Behind the robot's battery goes a removable bar that keeps the pack from sliding out. It also carries the small outer door.

Take the pack's rear face as datum, with heights from the base plate it slides on. Threaded M4 ears stand at 89 mm each side of the centre, 46 mm high, with their rear faces 2 mm behind the pack. The door is held by two M4 screws at 50 mm each side, at the same height, and its inner face lies 30 mm behind the ears. The pack's plugs and handle project to the rear from 72 mm upward and must stay free. For hard stops and bumps, allow a push of 30 N from the pack, half its weight. The bar comes off at every battery change; 300 a year.

A plain flat strip does this job. It is laser cut from 1.5 mm galvanised steel and tumbled, because hands touch its edges at each battery change.

It is 194 mm long and 36 mm wide with 5 mm corners. At 46 mm height it reaches up to 64 mm, so 8 mm stay free below the plugs and handle. The 2 mm behind the pack take a foam pad 76 mm wide, which spreads the push. With 30 N the middle then sees 15 N × 70 mm = 1,050 N mm. On a section modulus of 36 × 1.5²/6 = 13.5 mm³ that is 78 MPa, acceptable for this steel.

Two 4.5 mm holes take the screws into the ears. Two 7.1 mm holes at ±50 mm hold clinched standoffs, 30 mm long, for the door, so its screws need no loose nuts.

The part in FreeCAD (millimetres):

```python
"""Battery strap, drawn flat: the origin is the middle of its front face, which lies on the ears, and z points to the rear.

DOOR_SCREWS gives places in the whole robot, with heights from the floor; only x is used here.
"""

import FreeCAD as App
import Part
from FreeCAD import Vector

DOOR_Z = 141
DOOR_SCREWS = [(x, 257, DOOR_Z) for x in (-50, 50)]
HOOD_T = 1.5
STRAP_X = 89
CLEAR = {3: 3.4, 4: 4.5, 5: 5.5, 6: 6.6, 8: 9}
STANDOFF_HOLE = {3: 4.2, 4: 7.1}


def drill(shape, d, places):
    return shape.cut([Part.makeCylinder(d / 2, HOOD_T + 2, Vector(x, y, -1)) for x, y in places])


length = 2 * STRAP_X + 16
strap = Part.makeBox(length, 36, HOOD_T, Vector(-length / 2, -18, 0))
strap = strap.makeFillet(5, [e for e in strap.Edges if e.BoundBox.ZLength > HOOD_T / 2])
strap = drill(strap, CLEAR[4], [(-STRAP_X, 0), (STRAP_X, 0)])
strap = drill(strap, STANDOFF_HOLE[4], [(x, 0) for x, _, _ in DOOR_SCREWS])

result = strap
Part.show(result)
```
